This panel holds a robot's harness socket and vacuum inlet, and must stay in place when the cover round it is removed. Coordinates in mm from the column axis and the foot plate's underside: x outward, y rearward, z up.

- Foot plate: top at z = 20, edge at x = 159. M4 threads in the edge at y = -35, 3, 41, z = 10; in the top at x = 107 and 130, y = -66 and 52.
- Opening in the covers: y = -57.4 to 63.4, up to z = 176.4. The rear cover's inside is at y = 71.
- A circuit board lies inside at x = 64 to 140, y = -54 to 30, 8 above the plate.
- Socket: centre y = 3, z = 78; body 74 × 24, cut-out 76 × 26; M4 screws 94 × 28 apart.
- Inlet: M12 at y = -34, z = 156.
- Either may be tugged outward with 200 N.
- Clean room; 300 a year.

The hose sets the shape. A tug of 200 N acts 146 mm above the edge screws: 29 N m. A flat plate, 120 mm wide and 2 mm thick, would see 29,200 / (120 × 2² / 6) = 365 MPa and bend for good.

So the panel is a channel of 2 mm stainless 304, laser-cut and bent. Its two legs are 21 mm deep at the top and widen below z = 90 to 61 mm, where the moment is greatest. Each ends in a foot with two screws into the plate's top, well inboard of the edge screws.

Both feet turn forward. Turned rearward, the front one would run under the circuit board, and the rear one would hit the cover. The legs stop 1 mm above the plate, and reliefs free the feet's bends.

The socket's screws go into clinch nuts, so it can be changed from outside. The inlet has a 12.4 mm clearance hole and takes its own nut.

CAD program (OpenSCAD, mm):

```openscad
// Connector panel. A channel, screwed to the foot plate's edge and, by a foot on each leg, to its top.

$fn = 96;
eps = 0.01;

CLINCH_HOLE = 5.4;  // self-clinching nut M4
COVER_HOLE = 5;  // M4 through a bent cover
FOOT_T = 20;
RIGHT = 140;
BULGE = 160;
BULGE_Y = -57;
SHEET = 1;
BEND_R = 1;
SKIRT_Z = 10;  // height of the screws in the foot plate's edge
SKIRT_RIGHT = [-35, 3, 41];
CONNECTOR_T = 2;  // the connectors' panel stays when the rear cover comes off
CONNECTOR_END = 63;
CONNECTOR_TOP = 176;
GUSSET_X = [100, 137];  // each of its legs widens to a foot
GUSSET_Z = [30, 90];
GUSSET_FOOT = 18;
GUSSET_R = 10;
GUSSET_Y = [BULGE_Y + CONNECTOR_T / 2, CONNECTOR_END - CONNECTOR_T / 2];
CONNECTOR_X = BULGE - SHEET + CONNECTOR_T;
PLUG_Y = 3;
PLUG_Z = 78;
PLUG_CUT = [76, 26];
PLUG_HOLES = [94, 28];
INLET_Y = -34;
INLET_Z = 156;
INLET_D = 12;

x = CONNECTOR_X;
t = CONNECTOR_T;
h = CONNECTOR_T / 2;
toe = GUSSET_X[0];
heel = GUSSET_X[1];
hem = FOOT_T + 3 * CONNECTOR_T;

// A hole down from the origin.
module hole(d, depth = t) {
    translate([0, 0, -depth - eps])
        cylinder(d = d, h = depth + 2 * eps);
}

// A hole in the panel's outer face.
module panel_hole(y, z, d) {
    translate([x, y, z])
        rotate([0, 90, 0])
            hole(d);
}

module block(x0, x1, y0, y1, z0, z1) {
    translate([x0, y0, z0])
        cube([x1 - x0, y1 - y0, z1 - z0]);
}

module panel(x0, x1, y0, y1, radius) {
    translate([x0 + radius, y0 + radius])
        offset(r = radius)
            square([x1 - x0 - 2 * radius, y1 - y0 - 2 * radius]);
}

// The section of a sheet bent around a rectangle; the inside radius grows with the thickness.
module folded(x0, x1, y0, y1, thick) {
    inside = BEND_R * thick / SHEET;
    difference() {
        panel(x0, x1, y0, y1, inside + thick);
        panel(x0 + thick, x1 - thick, y0 + thick, y1 - thick, inside);
    }
}

module channel() {
    translate([0, 0, 2])
        linear_extrude(CONNECTOR_TOP - 2)
            intersection() {
                folded(toe - 20, x, BULGE_Y, CONNECTOR_END, t);
                translate([toe, BULGE_Y - 1])
                    square([x - toe + 1, CONNECTOR_END - BULGE_Y + 2]);
            }
}

// What the legs lose above their slope.
module gusset_cut() {
    turn = atan2(RIGHT - toe, GUSSET_Z[1] - GUSSET_Z[0]);
    translate([0, CONNECTOR_END + 1, 0])
        rotate([90, 0, 0])
            linear_extrude(CONNECTOR_END - BULGE_Y + 2)
                hull() {
                    polygon([
                        [toe - eps, GUSSET_Z[0]],
                        [toe, GUSSET_Z[0]],
                        [RIGHT, CONNECTOR_TOP + 1],
                        [toe - eps, CONNECTOR_TOP + 1]
                    ]);
                    translate([RIGHT - GUSSET_R, GUSSET_Z[1] + GUSSET_R * tan(turn / 2)])
                        circle(GUSSET_R);
                }
}

module foot(y) {
    translate([toe, 0, 0])
        rotate([90, 0, 90])
            linear_extrude(heel - toe)
                intersection() {
                    folded(y - 2 * GUSSET_FOOT, y + h, FOOT_T, 2 * hem, t);
                    translate([y - GUSSET_FOOT, FOOT_T - 1])
                        square([GUSSET_FOOT + h + 1, hem + eps - FOOT_T + 1]);
                }
}

difference() {
    union() {
        difference() {
            channel();
            gusset_cut();
            for (y = GUSSET_Y) {
                block(toe - 1, x + 1, y - 3.5 * t, y + 3.5 * t, 0, FOOT_T + 1);  // the leg clears the foot plate's edge
                block(toe - 1, heel + t, y - t, y + t, 0, hem);  // bend relief
            }
        }
        for (y = GUSSET_Y)
            foot(y);
    }

    for (y = GUSSET_Y, sx = [toe + 7, heel - 7])
        translate([sx, y - 10, FOOT_T + t])
            hole(COVER_HOLE);

    for (y = SKIRT_RIGHT)
        panel_hole(y, SKIRT_Z, COVER_HOLE);

    for (i = [-1, 1], j = [-1, 1])
        panel_hole(PLUG_Y + i * PLUG_HOLES[0] / 2, PLUG_Z + j * PLUG_HOLES[1] / 2, CLINCH_HOLE);

    panel_hole(INLET_Y, INLET_Z, INLET_D + 0.4);

    translate([x - t - eps, 0, 0])
        rotate([90, 0, 90])
            linear_extrude(t + 2 * eps)
                panel(PLUG_Y - PLUG_CUT[0] / 2, PLUG_Y + PLUG_CUT[0] / 2,
                      PLUG_Z - PLUG_CUT[1] / 2, PLUG_Z + PLUG_CUT[1] / 2, 2);
}
```
